A lift actuator hangs through the gap between two wooden beams, and this board is the upper of two that carry it there. The datum is the lift tube's axis, with x and y along the board's sides; the beams run at -40° to x and leave a gap of 38 mm. The tube is 30 mm in diameter with a keel 16 mm wide that reaches 23 mm from the axis at -17°. The actuator's neck, 54 mm in diameter, stands on the board. Three 4 mm wood screws pass down into the beams at (15.4, -62.5), (-15.4, 62.5) and (49.7, 7.9), and two into a tube clamp below at (40.9, -21.3) and (28.0, -36.6). It carries about 62 N and a tilting moment of 12 N m, in dry weather. One is made a year.

The neck is wider than the gap, so its load goes down into both beams through the board. Plywood suits this: it doesn't split near its screws as a thin pine board would, and the laser cuts the keyed opening in the same pass as the outline.

I make it 6 mm thick and 120 x 150 mm. That leaves at least 10 mm of wood from every screw's centre to the edge, and spreads the tilting moment over both beams.

The opening follows the tube and its keel with 0.4 mm of clearance all round. The board can then be threaded along the tube, and the keel still stops the actuator from turning far. All five screw holes are 4.5 mm and countersunk from above, so that no head stands up beside the motor housing.

CAD program (CadQuery, mm):

```python
"""Upper packing."""

import cadquery as cq

FRONT, REAR = ENDS = (-1, 1)
TIMBER = 38
LIFT_YAW = 23
LIFT_TUBE = (15, 23, 16)  # radius, depth and width of the limit switch keel
NECK_SCREW_AT = (45, 10)
PACKING = 6
UPPER_PACKING = (120, 150)
UPPER_PACKING_YAW = 40
PACKING_SCREWS_AT = [(52, -TIMBER), (-52, TIMBER), (33, TIMBER)]
CLEARANCE = {2.2: 2.4, 2.9: 3.2, 3: 3.4, 4: 4.5, 4.2: 4.5, 5: 5.5, 6: 6.6, 8: 8.4, 10: 10.5}

NECK_SCREWS_AT = [(NECK_SCREW_AT[0], end * NECK_SCREW_AT[1]) for end in ENDS]


def tube(radius, depth, width, height, grow=0.0):
    """An actuator's cover tube with the keel that houses its limit switches."""
    keel = (
        cq.Workplane("XY")
        .center(depth / 2, 0)
        .rect(depth + 2 * grow, width + 2 * grow)
        .extrude(height)
        .edges("|Z")
        .fillet(2 + max(grow, 0))
    )
    return cq.Workplane("XY").circle(radius + grow).extrude(height).union(keel)


lift_tube = tube(*LIFT_TUBE, PACKING, 0.4).rotate(
    (0, 0, 0), (0, 0, 1), LIFT_YAW - UPPER_PACKING_YAW
)

result = (
    cq.Workplane("XY")
    .box(*UPPER_PACKING, PACKING, centered=(True, True, False))
    .cut(lift_tube)
    .faces(">Z")
    .workplane(origin=(0, 0, PACKING))
    .transformed(rotate=(0, 0, -UPPER_PACKING_YAW))
    .pushPoints(PACKING_SCREWS_AT + NECK_SCREWS_AT)
    .cskHole(CLEARANCE[4], 2 * 4, 90)
)
```
